A robot's turning joint stands in the open on its base and needs a cover against sacks, hoses and hands. This piece covers the rear half; another closes the front. The joint is sealed by itself. We need 300 a year.

Heights are from the floor, angles from the robot's side, with 90° at the rear.

- It stands on a ledge at 125 mm, against a round seat of Ø864 that is 25 mm high.
- M6 threads in that seat at 137.5 mm, at 6°, 90° and 174°.
- A turning disc passes above, its underside at 548 mm.
- Fixed pieces inside reach a radius of 427 mm.
- A connector box, 250 wide and 150 high, sticks out at 90° with its middle at 347 mm. The cover must come off rearward with the box in place.

Nothing loads this cover except knocks, so 2 mm DC01 sheet is enough. It is laser-cut flat, about 1360 × 417 mm, with its holes and window, then rolled to an inside radius of 432 mm. At roughly 8 kg one fitter can lift it away.

The top edge ends at 542 mm, which leaves over 6 mm under the turning disc. Each half is 1 mm short of a half circle, so the two close without forcing each other off the seat.

The window is 260 × 158 mm, so it clears the box by 5 mm at the sides and 4 mm above and below, and the sheet slides off over it. Three 6.6 mm holes take the M6 screws. Two of them lie 6° from the ends, where a rolled sheet tends to spring outward.

The part in FreeCAD (millimetres):

```python
"""Drum rear."""

import math
import FreeCAD as App
import Part
from FreeCAD import Vector


def polar(radius, angle, centre=(0, 0)):
    return (centre[0] + radius * math.cos(math.radians(angle)), centre[1] + radius * math.sin(math.radians(angle)))


CLEARANCE = {3: 3.2, 5: 5.5, 6: 6.6, 8: 9, 10: 11, 12: 13.5, 16: 17.5, 20: 22, 24: 25}
DRUM_R, DRUM_SHEET, DRUM_FOOT, DRUM_TOP, DRUM_GAP = 434, 2, 125, 542, 1
DECK = 150
DRUM_SCREW, DRUM_SCREW_ANGLES = (6, 12), (-84, 0, 84)
DRUM_SCREW_HIGH = (DRUM_FOOT + DECK) / 2
BOX_HIGH = 347
BOX = (250, 150, 90)


def sector(radius, foot, height, middle, span):
    """A wedge of a cylinder about the z axis, spread evenly about the angle middle."""
    wedge = Part.makeCylinder(radius, height, Vector(0, 0, foot), Vector(0, 0, 1), span)
    return wedge.rotated(Vector(0, 0, 0), Vector(0, 0, 1), middle - span / 2)


def drill(at, direction, d, depth):
    return Part.makeCylinder(d / 2, depth, at, direction)


DRUM_SEAT = DRUM_R - DRUM_SHEET
DRUM_HALF = 180 - math.degrees(DRUM_GAP / DRUM_R)
DRUM_WINDOW = (BOX[0] + 10, BOX[1] + 8)

side = 90
half = sector(DRUM_R, DRUM_FOOT, DRUM_TOP - DRUM_FOOT, side, DRUM_HALF)
half = half.cut(Part.makeCylinder(DRUM_SEAT, DRUM_TOP - DRUM_FOOT + 2, Vector(0, 0, DRUM_FOOT - 1)))
for a in DRUM_SCREW_ANGLES:
    at = Vector(*polar(DRUM_SEAT - 1, side + a), DRUM_SCREW_HIGH)
    half = half.cut(drill(at, Vector(*polar(1, side + a), 0), CLEARANCE[DRUM_SCREW[0]], 2 * DRUM_SHEET))

span = 2 * math.degrees(math.asin(DRUM_WINDOW[0] / 2 / DRUM_SEAT))
half = half.cut(sector(DRUM_R + 5 * DRUM_SHEET, BOX_HIGH - DRUM_WINDOW[1] / 2, DRUM_WINDOW[1], side, span))

result = half
Part.show(result)
```
